Clean air leaves a robot vacuum's dust bin toward the front and must reach the top of its blower. The datum is the duct's rear mouth on the air path's centre line; z runs forward, and heights are above the floor. A plate, to be welded on, closes the mouth except for a port 58 mm wide from height 56 to 64.5; its locating lip is 64.6 mm wide and spans 53.7 to 71.9. The blower's intake, 30 mm across, faces up at z 44 and height 62.7, under a 2 mm foam ring of 42 mm outer diameter. Its case begins at z 15.5. Two posts for 2.2 mm screws end at height 64.4, at z 44 and 38 mm to either side. The robot's lid is at 74.3. Suction reaches 1,200 Pa. The volume is 50,000 a year.

Only 11.6 mm lie between the blower and the lid, so a round pipe would choke the air. The duct is wide and flat instead: 68 mm outside, with 1.6 mm walls. Just before the intake it still has about 64 × 6.2 mm, or 400 mm², inside.

The bin's port lies lower than this passage. A deeper chamber, from height 52 to 73.6, therefore stands behind the blower and ends at z 12, 3.5 mm short of its case. From there the air rises into the passage.

A 32 mm hole in the underside sits over the intake. At the screws the side wings are 2 mm thick and rest on the posts, which sets the squeeze of the foam ring to about 0.6 mm. A 0.8 mm fillet joins each wing to the duct's side.

ABS is injection-moulded. The whole duct narrows by 0.6° toward the front, so one core draws out of the mouth; a slide forms the intake and screw holes.

CAD program (FreeCAD, mm):

```python
"""Duct. From the bin's outlet to the top of the blower; drawn with z forward from its mouth, y the height above the floor."""

import math
import FreeCAD as App
import Part
from FreeCAD import Vector

FINE_DRAFT = 0.6
SMALL_CLEAR = 2.5
FAN_AT = (22, 20)
FAN_EARS = 38
DUCT_SEAT = 64.4
DUCT_X = -22
DUCT_HALF = 34


def lean(height, draft=FINE_DRAFT):
    return height * math.tan(math.radians(draft))


def rect(x0, x1, y0, y1, radius, z):
    """The outline of a rounded rectangle at height z."""
    a, b, c, d = x0 + radius, x1 - radius, y0 + radius, y1 - radius
    up = Vector(0, 0, 1)
    return Part.Wire([
        Part.makeLine(Vector(a, y0, z), Vector(b, y0, z)),
        Part.makeCircle(radius, Vector(b, c, z), up, 270, 360),
        Part.makeLine(Vector(x1, c, z), Vector(x1, d, z)),
        Part.makeCircle(radius, Vector(b, d, z), up, 0, 90),
        Part.makeLine(Vector(b, y1, z), Vector(a, y1, z)),
        Part.makeCircle(radius, Vector(a, d, z), up, 90, 180),
        Part.makeLine(Vector(x0, d, z), Vector(x0, c, z)),
        Part.makeCircle(radius, Vector(a, c, z), up, 180, 270),
    ])


def drawn(x0, x1, y0, y1, corner, height, radius):
    """A rounded box from z = 0, narrowing by the mould's draft. The radius rounds the far end."""
    g = lean(height)
    solid = Part.makeLoft([
        rect(x0, x1, y0, y1, corner, 0),
        rect(x0 + g, x1 - g, y0 + g, y1 - g, corner - g, height),
    ], True, True)
    return solid.makeFillet(radius, [e for e in solid.Edges if e.CenterOfMass.z > height - 0.001])


def across(diameter, x, z, y0, y1):
    """A round cutter along y, from y0 to y1."""
    return Part.makeCylinder(diameter / 2, y1 - y0, Vector(x, y0, z), Vector(0, 1, 0))


eye, grow = FAN_AT[0] - DUCT_X, lean(FAN_AT[0] - DUCT_X)
top = DUCT_SEAT + 2 + grow


def wing_outline(z):
    """The ear and its root on the duct's side, with a 0.8 fillet between them that grows with the draft."""
    g = lean(z)
    left, side, right = DUCT_HALF - 1.5 + g, DUCT_HALF - g, FAN_EARS + 4 - g
    low, ear, high = DUCT_SEAT - grow + g, top - g, top + 2.5 - g
    centre = Vector(DUCT_HALF + 0.8, top + 0.8, z)
    return Part.Wire([
        Part.makeLine(Vector(left, high, z), Vector(side, high, z)),
        Part.makeLine(Vector(side, high, z), Vector(side, centre.y, z)),
        Part.makeCircle(0.8 + g, centre, Vector(0, 0, 1), 180, 270),
        Part.makeLine(Vector(centre.x, ear, z), Vector(right, ear, z)),
        Part.makeLine(Vector(right, ear, z), Vector(right, low, z)),
        Part.makeLine(Vector(right, low, z), Vector(left, low, z)),
        Part.makeLine(Vector(left, low, z), Vector(left, high, z)),
    ])


def channel(inset):
    """The low mouth and the long duct above it. The mouth's upper corners end inside the duct."""
    x = DUCT_HALF - inset
    mouth = drawn(-x, x, 52 + inset, 71 - inset, 3 - inset, 12 - inset, 2.4 - inset)
    run = drawn(-x, x, 63.6 + inset, 73.6 - inset, 3 - inset, eye + 22 - inset, 2.2 - inset)
    return mouth.fuse(run).removeSplitter()


wing = Part.makeLoft([wing_outline(0), wing_outline(eye + 4)], True, True)
duct = channel(0).multiFuse([wing, wing.mirror(Vector(0, 0, 0), Vector(1, 0, 0))]).removeSplitter()
duct = duct.cut(channel(1.6)).removeSplitter()

# The inside corner where the duct rises from the mouth
duct = duct.makeFillet(0.8, [e for e in duct.Edges if (e.CenterOfMass - Vector(0, 63.6, 12)).Length < 0.5])

duct = duct.cut(across(32, 0, eye, 62, 66.5))
for x in (FAN_EARS, -FAN_EARS):
    duct = duct.cut(across(SMALL_CLEAR, x, eye, 62, 68))

result = duct
Part.show(result)
```
